- Output face of a palletizing robot: joins the last reducer to any gripper.
- Reducer face, 118 mm across, seen from above, angles from the x axis: spigot 63 mm, 6 high; nine M8 threads on a 100 circle at 45, 75, 105, 165, 195, 225, 285, 315 and 345°; 8 mm pin at radius 50, 255°; 6 mm grease outlet at radius 52, 135°.
- Gripper side: ISO 9409-1-125-6-M10, pilot 80 H7.
- The housing surrounds it with a 168 mm bore, whose rim reaches 14 mm below the reducer's face.
- For zeroing, a 6 mm gauge pin comes through that rim at 105°, 7 mm below the reducer's face.
- Load 120 kg; torque up to 1,020 N m.
- Old grease must be let out with the flange in place, and otherwise stay in.
- 150 a year.

The flange is a disc of 160 × 24 mm. It clears the housing's bore by 4 mm all round, and its tool face stands 10 mm out of the rim, so wide grippers do not touch the housing.

Nine M8 screws of class 12.9 go up from counterbores in the tool face. At about 27 kN each, friction holds 9 × 27 × 0.12 = 29 kN; the peak torque asks 20 at radius 50. Class 8.8 gives about 17 kN each, 18 in all, and would slip.

The tool side has the standard's six M10 threads and 80 mm pilot. Four more threads and a second 10 mm pin hole give other grippers a choice.

The grease outlet falls in a gap between the groups of screws. An O-ring seat seals it above, and an M8 thread with a 15 mm spot face takes a plug below.

C45 is strong enough for threads that are used again and again. It is turned from a sawn slug and blackened. The tool face is drilled, tapped and reamed in one set-up, so threads and pin holes agree.

CAD program (build123d, mm):

```python
"""Tool flange. z = 0 is the tool face, and z = 24 the reducer's face.

Spots on a face of under() are seen from below, with y reversed: a screw given at 15 degrees lies at 345.
A place given to under() itself is not reversed."""

import math
from collections import namedtuple
from build123d import *

BASE_TURN = -15
EDGE = 0.5  # chamfer on turned and cut edges
LEAD = 1  # lead-in of bored seats
PITCH = {4: 0.7, 5: 0.8, 6: 1, 8: 1.25, 10: 1.5, 12: 1.75, 16: 2, 20: 2.5}
CLEAR = {4: 4.5, 6: 6.6, 8: 9, 10: 11, 12: 13.5, 16: 17.5, 20: 22}
HEAD = {4: 7, 6: 10, 8: 13, 10: 16, 12: 18, 16: 24, 20: 30}  # ISO 4762


def polar(length, angle, start=(0, 0)):
    return (start[0] + length * math.cos(math.radians(angle)), start[1] + length * math.sin(math.radians(angle)))


def circle_of(d, count, first=0):
    return [polar(d / 2, first + 360 * k / count) for k in range(count)]


def facing(origin, normal):
    """The plane of a face, with its z out of the metal."""
    return Plane(origin, x_dir=(0, 1, 0) if abs(normal[0]) > 1e-6 else (1, 0, 0), z_dir=normal) if not (normal[0] and normal[1]) else Plane(origin, x_dir=(0, 0, 1), z_dir=normal)


def top(z, at=(0, 0)):
    return facing((*at, z), (0, 0, 1))


def under(z, at=(0, 0)):
    return facing((*at, z), (0, 0, -1))


Holes = namedtuple("Holes", "kind face d depth spots", defaults=[[(0, 0)]])
Turned = namedtuple("Turned", "start outside inside leads", defaults=[[], []])
SEAL_NOSE, SEAL_LEAD = {50: 46.4, 60: 56.1, 70: 65.8, 75: 70.7}, 25  # DIN 3760: the diameter from which a land's lead-in cone rises, and its angle


def sunk_screws(face, depth, spots, d=6):
    """Counterbored holes for cap screws."""
    return [Holes("drilled", face, CLEAR[d], depth, spots), Holes("sunk", face, HEAD[d] + 1, d + 0.5, spots)]


Reducer = namedtuple("Reducer", "ratio carrier case flange pilot case_screw case_spots screw spots")
WRIST_REDUCER = Reducer(51, (118, 64), (133, 6, 62), (164, 18, 36), 63, 6, circle_of(148, 12), 8, [polar(50, post + off) for post in (45, 165, 285) for off in (-30, 0, 30)])
WRIST_DOWEL = (50, 255)
WRIST_MASTER_PIN = 6
RING_SQUEEZE = 0.75  # a small O-ring's seat is this share of its cord deep
FLANGE_THICK = 24
J4_MASTER_ANGLE, J4_MASTER_LEVEL = 90 - BASE_TURN, 17  # in the rim of the tool flange
TOOL_PILOT = 80
TOOL_FLANGE = Turned(0, [(160, FLANGE_THICK)], [(TOOL_PILOT, 8), (WRIST_REDUCER.pilot, FLANGE_THICK)])  # ISO 9409-1-125-6-M10, with four more threads and a second pin hole
TOOL_SPOTS, TOOL_PINS = circle_of(125, 6), circle_of(125, 2, 90)
J4_DRAIN_AT = polar(52, 135)
J4_DRAIN_RING = (8, 2)
J4_DRAIN_SEAT = (15, 5)
TOOL_FLANGE_HOLES = [*sunk_screws(under(0), FLANGE_THICK, WRIST_REDUCER.spots, WRIST_REDUCER.screw), Holes("threaded", under(0), 10, FLANGE_THICK, TOOL_SPOTS + [polar(62.5, a) for a in (30, 150, 210, 330)]),
                     Holes("dowel", under(0), 10, 11, TOOL_PINS), Holes("dowel", top(FLANGE_THICK), 8, 9, [polar(*WRIST_DOWEL)]),
                     Holes("dowel", facing((*polar(TOOL_FLANGE.outside[0][0] / 2, J4_MASTER_ANGLE), J4_MASTER_LEVEL), (*polar(1, J4_MASTER_ANGLE), 0)), WRIST_MASTER_PIN, 8)]
J4_DRAIN_HOLES = [Holes("threaded", under(0, J4_DRAIN_AT), 8, FLANGE_THICK), Holes("sunk", under(0, J4_DRAIN_AT), *J4_DRAIN_SEAT),
                  Holes("sunk", top(FLANGE_THICK, J4_DRAIN_AT), J4_DRAIN_RING[0] + 2 * J4_DRAIN_RING[1], RING_SQUEEZE * J4_DRAIN_RING[1])]


def profile(start, steps, bore=False, leads=()):
    """The corners (diameter, z) of a row of cylinders, with their sharp edges broken, and cones where they enter a seal."""
    way, points, z0 = 1 if bore else -1, [], start
    for k, (d, z1) in enumerate(steps):
        for neighbour, z, inward in ((k - 1, z0, 1), (k + 1, z1, -1)):
            if 0 <= neighbour < len(steps) and (steps[neighbour][0] - d) * way <= 4 * EDGE:
                points.append((d, z))
            else:
                nose, angle = (SEAL_NOSE[round(d)], SEAL_LEAD) if z in leads else (d + 2 * way * EDGE, 45)
                points += [(nose, z), (d, z + inward * abs(d - nose) / 2 / math.tan(math.radians(angle)))][::inward]
        z0 = z1
    return points


def outline(points, plane=Plane.XY, corner=0):
    """A closed polygon, drawn anticlockwise, with rounded corners."""
    area = sum(a[0] * b[1] - b[0] * a[1] for a, b in zip(points, [*points[1:], points[0]]))
    with BuildSketch(plane) as sketch:
        Polygon(*(points if area > 0 else points[::-1]), align=None)
        if corner:
            fillet(sketch.vertices(), corner)
    return sketch.sketch


def half_section(piece):
    inside = profile(piece.start, piece.inside, bore=True) or [(0, piece.start), (0, piece.outside[-1][1])]
    if inside[-1][1] < piece.outside[-1][1]:  # a blind bore has a flat floor
        inside[-2:] = [piece.inside[-1], (0, piece.inside[-1][1]), (0, piece.outside[-1][1])]
    return outline([(d / 2, z) for d, z in profile(piece.start, piece.outside, leads=piece.leads) + inside[::-1]], Plane.XZ)


def hole_section(holes):
    r, deep = holes.d / 2, -holes.depth
    if holes.kind == "tapped":  # the tap drill goes two pitches further
        core, floor = r - PITCH[holes.d] / 2, deep - 2 * PITCH[holes.d]
        side = [(r, 1), (r, deep), (core, deep), (core, floor)]
    elif holes.kind in ("bored", "countersunk"):
        lead = LEAD if holes.kind == "bored" else r
        side = [(r + lead, 0), (r, -lead), (r, deep)]
    else:
        side = [(r, 0), (r, deep)]
    return outline([(0, side[0][1]), *side, (0, side[-1][1] - 0.6 * r * (holes.kind == "pointed"))], Plane.XZ)


def drill(rows):
    """Cuts rows of holes into the part that is being built."""
    for holes in rows:
        tool = Solid.revolve(hole_section(holes).face(), 360, Axis.Z)
        add([holes.face.location * Pos(*spot) * tool for spot in holes.spots], mode=Mode.SUBTRACT)


piece = TOOL_FLANGE
holes = TOOL_FLANGE_HOLES + J4_DRAIN_HOLES

with BuildPart() as part:
    revolve(half_section(piece), Axis.Z)
    drill(holes)

result = part.part
```
